A plastic wheel on a pool cleaner needs something to hold it on its carrier, and for half of the wheels also to turn on.

- Carrier: blind bore, 4.92 across and 14.2 deep, with a lead-in.
- Wheel: 16 wide, bore 5.3, widened to 6.3 at its mouth; the other kind of wheel has a 6 mm hole.
- Play of the wheel between carrier and pin: 0.8 in all.
- Load: 25 N on land, 8.4 from the carrier's face, with knocks of perhaps ten times that.
- Chlorinated water, for years, with sand.
- It goes in from outside in one stroke.
- Four per machine, 200,000 a year.

At 200,000 a year, a headed pin from wire wastes almost nothing, where turning would cut the shank down from bar as thick as the head. Stainless 316 withstands the chlorine.

The shank is 5 across, 0.08 over the bore, so it holds by its press fit. A load of 25 N at 8.4 mm gives 210 N mm, and 210 / 12.3 = 17 MPa. A knock ten times as hard stays under the steel's yield of about 205.

Its length does the adjusting: 14.2 + 16 + 0.8 = 31 under the head. Pressed until it touches the bore's floor, it leaves the right play. The head, 8.5 across and 1.8 high, overlaps the widest wheel bore by 1.1 all round. The tip is tapered to find the bore.

The model, in CadQuery:

```python
"""Axle pin."""

import cadquery as cq

AXLE_D = 5
AXLE_L = 31


def turned(*profile):
    """A body of revolution about z from corners (radius, z)."""
    return cq.Workplane("XZ").polyline(profile).close().revolve(360, (0, 0), (0, 1))


def headed_pin(d, length, head, high):
    """Corners (radius, z) of a pin whose head stands on z = 0."""
    return [
        (0, -length),
        (d / 2 - 0.4, -length),
        (d / 2, 0.6 - length),
        (d / 2, -0.2),
        (d / 2 + 0.2, 0),
        (head / 2, 0),
        (head / 2, high - 0.4),
        (head / 2 - 0.4, high),
        (0, high),
    ]


AXLE_PROFILE = headed_pin(AXLE_D, AXLE_L, 8.5, 1.8)

result = turned(*AXLE_PROFILE)
```
